Bicycle frames with tubes up to 70 mm thick rest in a steel hook, and this cover keeps the steel off their paint. The hook is a bar 16 mm wide and 6 mm thick, whose centre line runs down a 26 mm straight slope at 45 degrees, through a steepening 20 degree bend of 12 mm radius and 7 mm of straight, then round a 125 degree seat of 40 mm radius to a 5 mm straight tip; 3 mm holes cross the bar's width at the seat's lowest point and at its end. Each hook carries 123 N, frames are lifted in and out daily and may be wet, and 80,000 covers are needed a year.

The steel's inner face has a 37 mm radius and the largest tube 35 mm, which leaves 2 mm for the cover. A loose sleeve would have to pass the curved tip and could creep, so I mould TPE straight onto the bar.

The cover is 22 mm wide, 3 mm more than the bar on each side, with edges rounded to 2.5 mm because a frame often touches the side first. It starts 4 mm down the slope, so a frame sliding into the seat meets no bare steel below that, and closes over the tip with another 2 mm.

The mould opens sideways. Front and back faces therefore fall 0.2 mm from the middle to each edge, about 1 degree of draft. Pins through the bar's two cross holes hold it centred while the mould fills, which keeps the cover even; they leave two 3 mm holes in each side, away from the tube.

CAD program (OpenSCAD, mm):

```openscad
// Hook pad, drawn with y up, z from the slope towards the tip and x across the bar.

$fn = 96;
eps = 0.01;

HOOK_W = 16;
HOOK_T = 6;
HOOK_TOP = 18;
HOOK_R = 12;
TUBE_D = 70;  // the seat takes a frame tube of 70 mm
PAD_W = 22;
PAD_COVER = 2;
PAD_START = 4;
PAD_CROWN = 0.2;
PAD_EDGE_R = 2.5;
PAD_TIP_R = 1.5;
PAD_PIN_D = 3;  // pins of the pad's mould hold the hook by two cross holes, so that the cover stays even
HOOK_PATH = [35, [-45, HOOK_R], 26, [20, HOOK_R], 7, [-125, TUBE_D / 2 + PAD_COVER + HOOK_T / 2], 5];  // side view
HOOK_START = [HOOK_TOP, -HOOK_T / 2];

function first(steps, n) = [for (i = [0:1:n - 1]) steps[i]];

// Straights and tangent bends, one after the other.
// Carries the children to the end of the line, with z along it.
module centre_line(steps, i = 0) {
    if (i == len(steps)) {
        children();
    } else if (is_list(steps[i])) {
        turn = steps[i][0];
        side = -sign(turn) * steps[i][1];
        translate([0, side, 0])
            rotate([turn, 0, 0])
                translate([0, -side, 0])
                    centre_line(steps, i + 1) children();
    } else {
        translate([0, 0, steps[i]])
            centre_line(steps, i + 1) children();
    }
}

// A symmetric section, bent about x.
module bend(turn, radius) {
    rotate(turn < 0 ? 180 : 0)
        translate([0, -radius, 0])
            rotate([90, 0, 90])
                rotate_extrude(angle = abs(turn), $fn = 192)
                    translate([radius, 0])
                        rotate(90)
                            children();
}

// A symmetric section, drawn along a centre line.
module sweep(steps) {
    for (i = [0:len(steps) - 1])
        centre_line(first(steps, i)) {
            if (is_list(steps[i]))
                bend(steps[i][0], steps[i][1]) children();
            else
                linear_extrude(steps[i]) children();

            // thin overlap that joins this step to the one before
            if (i > 0)
                translate([0, 0, -eps])
                    linear_extrude(2 * eps) children();
        }
}

// Across the hook, under the middle of its seat and where its tip begins.
module pad_pins() {
    seat = HOOK_PATH[5];
    seat_heading = 180 + HOOK_PATH[1][0] + HOOK_PATH[3][0];
    for (turn = [90 - seat_heading, seat[0]])
        centre_line(concat(first(HOOK_PATH, 5), [[turn, seat[1]]]))
            rotate([0, 90, 0])
                cylinder(d = PAD_PIN_D, h = 2 * PAD_W, center = true);
}

// Flat stock bent along a centre line.
module make_hook() {
    sweep(HOOK_PATH)
        square([HOOK_W, HOOK_T], center = true);
}

module section() {
    w = PAD_W / 2;
    t = HOOK_T / 2 + PAD_COVER;
    offset(r = PAD_EDGE_R, $fn = 64)
        offset(delta = -PAD_EDGE_R)
            polygon([
                [0, -t], [w, PAD_CROWN - t], [w, t - PAD_CROWN],
                [0, t], [-w, t - PAD_CROWN], [-w, PAD_CROWN - t]
            ]);
}

// End of the pad, with its rim rounded.
module tip() {
    hull()
        for (a = [0:7.5:90])
            translate([0, 0, PAD_TIP_R * sin(a) - eps])
                linear_extrude(eps)
                    offset(delta = -PAD_TIP_R * (1 - cos(a)))
                        section();
}

module pad() {
    path = [
        HOOK_PATH[2] - PAD_START,
        HOOK_PATH[3],
        HOOK_PATH[4],
        HOOK_PATH[5],
        HOOK_PATH[6] + PAD_COVER - PAD_TIP_R
    ];
    centre_line(concat(first(HOOK_PATH, 2), [PAD_START])) {
        sweep(path) section();
        centre_line(path) tip();
    }
}

translate([0, HOOK_START[0], HOOK_START[1]])
    rotate([90, 0, 0])
        difference() {
            pad();
            make_hook();
            pad_pins();
        }
```
